A small magnet on the tail of a motor shaft tells a sensing chip the shaft's angle. Design the piece that holds the magnet. Datum: the shoulder on the shaft's tail, z = 0, z away from the motor.

- Tail: 7.98 mm across, steel, 9 mm long, with a flat 0.6 mm deep from z = 2 to 9
- Magnet: 10 mm across, 2.5 mm thick, magnetised across its diameter; its outer face belongs at z = 13.5, 1 mm from the chip, and must be free
- The holder must not disturb the field, nor turn on the shaft
- A base with a 15.9 mm hole is later passed over it
- 5,000 rpm, about 100 °C
- Removable for service
- 10,000 a year

Steel round the magnet would short its field from one side to the other, so the carrier is brass. C360 turns quickly and takes a clean thread, and the part comes off the bar nearly finished.

The bore is 8 mm, with 0.02 mm of play on the tail, which keeps the magnet close to the axis. An M3 set screw at z = 5 presses on the flat and locks the carrier against turning. With the carrier 15 mm across, a 4 mm screw ends just below its surface, so the base passes over with about 0.4 mm to spare all round.

The magnet is glued into a pocket 10.06 mm across and 2 mm deep, so it stands out 0.5 mm towards the chip. It rests on a ledge at z = 11. The steel tail ends at z = 9, which leaves 2 mm between it and the magnet.

CAD program (CadQuery, mm):

```python
"""Magnet carrier."""

import cadquery as cq

GLUE = 0.03
TAIL_D = 8
CARRIER_D = 15
CARRIER_L = 13
SET_SCREW_Z = 5
TARGET_D = 10
TARGET_SINK = 2

r, bore, pocket, floor, c = CARRIER_D / 2, TAIL_D / 2, TARGET_D / 2 + GLUE, CARRIER_L - TARGET_SINK, 0.3
carrier = (
    cq.Workplane("XZ")
    .polyline([(bore + c, 0), (r - c, 0), (r, c), (r, CARRIER_L - c), (r - c, CARRIER_L), (pocket + c, CARRIER_L), (pocket, CARRIER_L - c),
               (pocket, floor), (bore, floor), (bore, c)])
    .close()
    .revolve(360, (0, 0), (0, 1))
)
set_screw = cq.Workplane("XZ", origin=(0, 0, SET_SCREW_Z)).circle(3 / 2).extrude(-CARRIER_D)

result = carrier.cut(set_screw)
```
